Please design the door that closes the battery bay in the belly of a radio-controlled toy. Datum: centre of the opening on the outer face, y to the rear, z into the toy.

- Recess in the shell: 30.1 x 60.8 mm, 1.8 deep. The cells start at z = 1.9.
- Front: a slot 8.6 wide runs on to y = -31.6. The shell is 1.5 thick there, with free room behind it.
- Rear: a round recess, 7.7 across and 3.3 deep, at y = 35.2, joined to the main one by a way 6.5 wide. Below it an M2 insert lies from z = 6.7 to 10.7.
- Screw, already chosen: M2 x 8, with a neck 1.4 thick and 4.8 long under a pan head 4 across and 1.6 high.

IEC 62115 applies: a tool must be needed, and the screw must stay with the door. In a 1 m drop the 92 g of cells bring 0.9 J. We need 100,000 a year.

The door has to hold the cells with one screw and never lose it. It is moulded in ABS, as a flat plate 29.6 x 60.4 x 1.8 mm, which leaves 0.2 to 0.25 mm all round.

At the front a tab 8 mm wide steps inward and reaches 1.6 mm behind the shell's edge, so that end needs no screw. At the rear a round ear, 3.3 mm thick, fills its recess. The head sits in a bore 1.9 mm deep, 0.3 mm below the surface.

The hole under the head is 1.7 mm. The M2 thread is driven through it once; after that the 1.4 mm neck turns freely and the thread cannot drop out. The ear's floor is 1.4 mm thick, so the screw can back out 4.8 - 1.4 = 3.4 mm. It is engaged for 3.2 mm, so it just clears the insert. The drop is to be tested.

CAD program (build123d, mm):

```python
"""Cell door."""

import math
from build123d import *

WALL = 1.5
THIN = 1.4
DRAFT = 0.6
WELL_BORE = 4.9
CELL_BAY = (14.7, 26.5, 31.0, 31.2)  # four AA cells, IEC R6
DOOR_T = 1.8
TAB_W = 8
HOOK_Z = WALL + 0.2
EAR, EAR_D, EAR_T, EAR_SINK = 4.2, 7.2, 3.3, 1.9
NECK_HOLE = 1.7


def tan(degrees):
    return math.tan(math.radians(degrees))


def post(d, at, z0, z1, draft=DRAFT):
    """A round boss or hole from z0 to z1: d across at z1, and wider toward z0 by its draft."""
    plane, high = Plane((at[0], at[1], z0), z_dir=(0, 0, z1 - z0)), abs(z1 - z0)
    return Solid.make_cone(d / 2 + high * tan(draft), d / 2, high, plane) if draft else Solid.make_cylinder(d / 2, high, plane)


bay = CELL_BAY

half_w, _, half_l, _ = bay
ear = (0, half_l + EAR)
with BuildPart() as part:
    with BuildSketch():
        RectangleRounded(2 * half_w + 0.2, 2 * half_l - 1.6, 0.8)
        with Locations((0, half_l + 1)):
            Rectangle(EAR_D - 1.2, 6)
        with Locations((0, 1.8 - half_l)):
            Rectangle(TAB_W, 4)
    extrude(amount=DOOR_T)
    with BuildSketch(Plane.YZ):
        with Locations((-half_l, HOOK_Z)):
            Polygon((1.2, 0), (1.1, THIN), (-1.7, THIN), (-2.2, THIN - 0.5), (-2.2, 0), align=None)
    extrude(amount=TAB_W / 2, both=True)
    add(post(EAR_D, ear, 0, EAR_T))
    add([post(WELL_BORE, ear, 0, EAR_SINK), post(NECK_HOLE, ear, EAR_SINK, EAR_T, 0)], mode=Mode.SUBTRACT)

result = part.part
```
